When pruning shears spring open, something must end the travel at 34°, and this piece does so 200,000 times over in a year's production. It is fixed in a 4.1 mm hole through the 3.8 mm thick hook lever, 12.5 mm from the pivot, with a 90° countersink of 5 mm diameter on the outer face, which must stay flat. On the inner face a blade lever, also 3.8 mm thick, swings past; at 34° the hole's centre lies 7.25 mm below the pivot in the blade's own axes, and the blade's flat heel, 4.5 mm below the pivot, must land with about 30 N from the opening spring, plus knocks, in a tool that is kept oiled.

The heel has to stop 7.25 - 4.5 = 2.75 mm from the hole's centre, so a round head of 5.5 mm diameter meets it at the right angle, whichever way the pin is turned.

The head is 2.5 mm high. That gives the heel a broad face to land on and stays within the blade's 3.8 mm thickness.

The 4 mm shank passes through the lever, and its tail is set into the countersink, flush with the outer face. C10C steel is soft enough to head cold and to rivet at the bench. Its shoulder under the head fixes the height, and oil is finish enough, as the tool is oiled anyway.

CAD program (OpenSCAD, mm):

```openscad
// Stop pin.

$fn = 96;

STRIP = 4;
FACE_STOCK = 0.2;  // the strip, and what is ground off the cutting faces
JAW = STRIP - FACE_STOCK;
STOP_D = 4;
STOP_HEAD_D = 5.5;
STOP_HEAD_H = 2.5;
STOP_SINK = 5;  // its tail is set flush in the hook's otherwise plain face, as 4 mm strip takes no tight lug
STUD_R = 0.4;

// counter-clockwise quarter circle, from +x to +y
function corner_arc(centre, r) =
    [for (i = [0 : $fn / 4]) centre + r * [cos(i * 360 / $fn), sin(i * 360 / $fn)]];

STOP_PIN = concat(
    [[0, -JAW], [STOP_SINK / 2, -JAW], [STOP_D / 2, (STOP_SINK - STOP_D) / 2 - JAW], [STOP_D / 2, 0],
     [STOP_HEAD_D / 2, 0]],
    corner_arc([STOP_HEAD_D / 2 - STUD_R, STOP_HEAD_H - STUD_R], STUD_R),
    [[0, STOP_HEAD_H]]
);

rotate_extrude()
    polygon(STOP_PIN);
```
